Anyone near a running mower must be able to stop it with a flat hand. This part passes the press on to a single push switch.

Datum: the hinge axis, across the mower; x from its middle, y rearward, z up (mm).

- Hinge: two saddles at x = ±33, each 2.8 wide, with a slot 3.8 wide, open above, and its floor at z = -1.75. A frame above keeps the hinge in.
- That frame's wall stands between y = 0 and 8. Notches at x = ±40 pass through it; their roofs are 5.3 wide and lie at z = 1.78.
- Switch plunger: 10 across, at (0, 38.2), top at z = 0, travel 3. Its spring lifts the part.
- Two rests at x = ±30, y = 43 to 45, tops at about z = -2.8, end the stroke.
- Deck below at z = -4; free room to x = ±59 and y = 77.
- Hand force up to 40 N anywhere on top.
- Sun and rain. 20,000 a year.

The switch must work wherever the hand lands, so the plate may not cock. It hangs on a round bar 3.5 mm across and 84 mm long, which lies in both saddles; two arms at x = ±40 join it to the plate through the notches.

The plate is 94 by 46 mm. At 3.5° it meets the rests, and the plunger, touched at the rear of its 5 mm flat top, has gone 40.7 × tan 3.5° = 2.5 mm, short of its 3 mm end.

The arms are the weak point. 40 N on a front corner puts about 32 N on one arm, 15 mm from the plate. At 4.4 by 4.5 mm that gives 32 × 15 / 14.9 = 32 MPa, which ASA carries with a modest margin. Keels under the arms run out along ribs behind the front wall, so the depth doesn't end abruptly there.

ASA stands sunlight without paint. The raised border is hollow below and the middle is sunk, so walls stay near 2.5 mm and the mould parts simply, through the middle of the bar.

CAD program (build123d, mm):

```python
"""Stop paddle. The origin lies under the middle of the plate, at the hinge axis's height and 38.2 behind it; x, y and z point as in the brief."""

import math
from build123d import *

THIN = 2.5
DRAFT = 1
PADDLE = (94, 46, 6)
PADDLE_Y = 208
PADDLE_H = 6
PADDLE_HINGE_Y = 169.8
PADDLE_BAR = 3.5
PADDLE_ARM_X = 40
PADDLE_KEEL = 2.75  # under each arm; it runs out along the paddle's rib


def whole(half):
    """An outline from its left half."""
    return [*half, *((-x, y, r) for x, y, r in reversed(half) if x)]


def oblong(w, h, r, x=0, y=0):
    return [(x + w / 2, y - h / 2, r), (x + w / 2, y + h / 2, r), (x - w / 2, y + h / 2, r), (x - w / 2, y - h / 2, r)]


def outline(corners, z=0, inset=0):
    """A face through corners (x, y, radius), counter-clockwise, with its sides moved in by inset."""
    points, turns = [Vector(x, y, z) for x, y, _ in corners], []
    for k, (p, (_, _, r)) in enumerate(zip(points, corners)):
        a, b = (p - points[k - 1]).normalized(), (points[(k + 1) % len(points)] - p).normalized()
        p, left = p + Vector(0, 0, 1).cross(a + b) * (inset / (1 + a.dot(b))), math.copysign(1, a.cross(b).Z)
        r, half = r and max(r - left * inset, 0.3), math.radians(a.get_angle(b)) / 2
        turns.append((p - a * r * math.tan(half), p + (b - a).normalized() * r * (1 / math.cos(half) - 1), p + b * r * math.tan(half), r))
    edges = []
    for k, (start, middle, end, r) in enumerate(turns):
        edges += [Edge.make_line(turns[k - 1][2], start)] + ([Edge.make_three_point_arc(start, middle, end)] if r else [])
    return Face(Wire(edges))


def drafted(corners, root, tip, draft=DRAFT, inset=0):
    """A prism that has the outline at root, and narrows toward tip."""
    lean = abs(tip - root) * math.tan(math.radians(draft))
    return Solid.make_loft([outline(corners, root, inset).outer_wire(), outline(corners, tip, inset + lean).outer_wire()], ruled=True)


with BuildPart() as p:
    plan, pocket = oblong(*PADDLE), oblong(PADDLE[0] - 30, PADDLE[1], 4, 0, -16)
    add([drafted(plan, 0, 1.2), drafted(plan, 1.2, PADDLE_H, 14, 0.02)])
    add(drafted(pocket, PADDLE_H, THIN, 20), mode=Mode.SUBTRACT)
    w, h = PADDLE[0] / 2 - THIN, PADDLE[1] / 2 - THIN
    add(drafted(whole([(w - 10, h - 10.5, 0), (w - 10, -h, 0), (w, -h, 3), (w, h, 3)]), 0, PADDLE_H - THIN, 12), mode=Mode.SUBTRACT)
    hinge_y, r = PADDLE_HINGE_Y - PADDLE_Y, PADDLE_BAR / 2
    for x in (PADDLE_ARM_X, -PADDLE_ARM_X):  # two arms carry the hinge bar, so that it can't cock wherever it is struck
        arm, rib = oblong(4.4, 17, 0, x, hinge_y + 8.5), oblong(2.4, 20, 0, x, -11.5)
        add([drafted(arm, 0, r), drafted(arm, 0, -PADDLE_KEEL), drafted(rib, PADDLE_H - 2, 0)])
        add(Solid.make_loft([outline(oblong(w, h, 0, x, hinge_y + y), z).outer_wire() for w, h, y, z in ((2.2, 14, 23, 0), (2.1, 2, 17, -PADDLE_KEEL))], ruled=True))
    with Locations(Plane((0, hinge_y, 0), z_dir=(1, 0, 0))):
        Cylinder(r, 2 * PADDLE_ARM_X + 4)

result = p.part
```
